- Closes the open front of a duct-shaped arm that holds 230 V leads, against drips and scale.
- Datum: the duct's back face for depth, the arm's lower end for height.
- The duct is 40 mm wide with walls 2.5 thick. At depth 71 the outer part of each wall stops, and the inner 1.2 mm goes on to 75.
- Each wall has a groove inside, 0.55 deep, with a square step at depth 61.5.
- Caps with 2 mm flanges, 80 deep, close both ends; the arm is 830 long over them. Each cap has an M3 thread in the middle of its front, at depth 77.5, heights 7 and 816.
- Beyond depth 58.5 everything inside keeps within 15.5 mm of the middle.
- It must be earthed through its screws.
- 15 a year.

The duct's maker sells a matching clip lid by the metre, so this is a sawn length with two holes. It is 826 mm long and fits between the caps' flanges.

Each edge has two lips, and the duct's thin wall end lies between them. A drip would have to double back round that lap to get in. The outer skirt carries on the duct's 40 mm width. The inner tongue is 1 mm thick and springs; its barb stands 0.35 mm past the wall's inner face and snaps behind the step. The step is square, so the lid holds well but doesn't pull off: it slides out lengthwise with one cap removed.

The front is 2.5 mm thick, which brings the outside flush with the caps at 80. An M3 screw into each cap stops it sliding and carries the earth, so the screws' seats are masked when it is anodised. The lower hole is countersunk.

The model, in build123d:

```python
"""Lid."""

import math
from collections import namedtuple
from build123d import *

TO_COPPER = (1, 0, 0)
FAR = (0, 1, 0)
ON = (Align.CENTER, Align.CENTER, Align.MIN)
PITCH = {2.5: 0.45, 3: 0.5, 4: 0.7, 5: 0.8, 6: 1, 8: 1.25}
CLEARANCE = {3: 3.4, 4: 4.5, 5: 5.5, 6: 6.6, 8: 9}
SUNK_HEAD = 2.24  # ISO 10642: across, in thread diameters
COUNTERBORE = {4: (7.5, 4.4), 5: (9.5, 5.4)}  # across, deep
DRILL_POINT = 118
PILOT_PAST = 2.5  # pitches of drilled hole under a blind thread
REAM_STOCK, REAM_PAST = 0.2, 1  # a reamed hole is drilled so much smaller and, if blind, so much deeper
LEAD_IN = 0.3
Holes = namedtuple("Holes", "kind size depth way places blind", defaults=[False])
PLATE_T = 2
ARM_D = 80
ARM_W = 40
ARM_L = 830
ARM_WALL = 2.5
ARM_IN = ARM_W / 2 - ARM_WALL
SEAM_X, LID_T, LID_R = -71, 2.5, 4
LAP_L, LAP_T, LAP_PLAY = 4, 1.2, 0.3  # each wall's edge lies between the lid's skirt and its tongue
TONGUE_T, TONGUE_PLAY, CATCH_X, BARB, BARB_L = 1, 0.2, -61.5, 0.35, 3  # the tongues snap into the walls from end to end
CLEAR_X = CATCH_X + BARB_L
BOTTOM_CAP_H = 12
CAP_T = 2
CAP_SCREW_Z = 816
BOTTOM_SCREW_Z = (CAP_T + BOTTOM_CAP_H) / 2
CAP_FRONT = LID_T - ARM_D
LID_HOLES = [Holes("drill", CLEARANCE[3], LID_T, TO_COPPER, [(-ARM_D, 0, CAP_SCREW_Z)]), Holes("countersink", 3, LID_T, TO_COPPER, [(-ARM_D, 0, BOTTOM_SCREW_Z)])]


def facing(point, way, x=None):
    """A place whose z points along way."""
    return Location(Plane(point, x_dir=x or (TO_COPPER if abs(way[0]) < 0.5 else FAR), z_dir=way))


def drill_point(d):
    return d / 2 / math.tan(math.radians(DRILL_POINT / 2))


def pilot(row):
    """Size and depth of the drill that opens a row of holes."""
    if row.kind == "tap":
        return round(row.size - PITCH[row.size], 1), row.depth + PILOT_PAST * PITCH[row.size] * row.blind
    if row.kind == "ream":
        return round(row.size - REAM_STOCK, 1), row.depth + REAM_PAST * row.blind
    return row.size if row.kind in ("drill", "pocket") else CLEARANCE[row.size], row.depth


def has_lead_in(row):
    """Only a reamed hole deeper than PLATE_T has one."""
    return row.kind == "ream" and row.depth > PLATE_T


def cut_holes(table):
    """Cuts a table of holes into the part that is being built."""
    for row in table:
        d, deep = pilot(row)
        with Locations(*[facing(place, row.way) for place in row.places]):
            Cylinder((row.size if row.kind in ("tap", "ream") else d) / 2, row.depth, align=ON, mode=Mode.SUBTRACT)
            if row.blind:
                Cylinder(d / 2, deep, align=ON, mode=Mode.SUBTRACT)
                with Locations((0, 0, deep)):
                    Cone(d / 2, 0, drill_point(d), align=ON, mode=Mode.SUBTRACT)
            if row.kind == "counterbore":
                Cylinder(COUNTERBORE[row.size][0] / 2, COUNTERBORE[row.size][1], align=ON, mode=Mode.SUBTRACT)
            if row.kind == "countersink":
                Cone(SUNK_HEAD * row.size / 2, d / 2, (SUNK_HEAD * row.size - d) / 2, align=ON, mode=Mode.SUBTRACT)
            if has_lead_in(row):
                Cone(row.size / 2 + LEAD_IN, row.size / 2, LEAD_IN, align=ON, mode=Mode.SUBTRACT)


def rounded(corners):
    """A sketch through corners (x, y, radius)."""
    with BuildSketch() as shape:
        with BuildLine():
            Polyline(*[c[:2] for c in corners], close=True)
        make_face()
        for x, y, radius in corners:
            if radius:
                fillet(shape.vertices().sort_by_distance((x, y, 0))[0], radius)
    return shape.sketch


def both_halves(half, axis=0):
    """A half outline and its mirror image, with that coordinate turned round."""
    return half + [tuple(-v if k == axis else v for k, v in enumerate(corner)) for corner in reversed(half)]


def lid_section():
    w, skirt, end, floor = ARM_W / 2, ARM_IN + LAP_T + LAP_PLAY, SEAM_X - 0.4, SEAM_X - LAP_L - 0.5
    outer, inner, catch = ARM_IN - TONGUE_PLAY, ARM_IN - TONGUE_PLAY - TONGUE_T, CATCH_X + 0.05
    tongue = [(floor, outer, 0), (catch, outer, 0), (catch, ARM_IN + BARB, 0), (catch + 0.5, ARM_IN + BARB, 0), (CLEAR_X, outer - 0.2, 0), (CLEAR_X, inner, 0), (CAP_FRONT, inner, 0.5)]
    return rounded(both_halves([(-ARM_D, w, LID_R), (end, w, 0), (end, skirt, 0), (floor, skirt, 0), *tongue], 1))


with BuildPart() as lid:
    with BuildSketch(Plane.XY.offset(CAP_T)):
        add(lid_section())
    extrude(amount=ARM_L - 2 * CAP_T)
    cut_holes(LID_HOLES)

result = lid.part
```
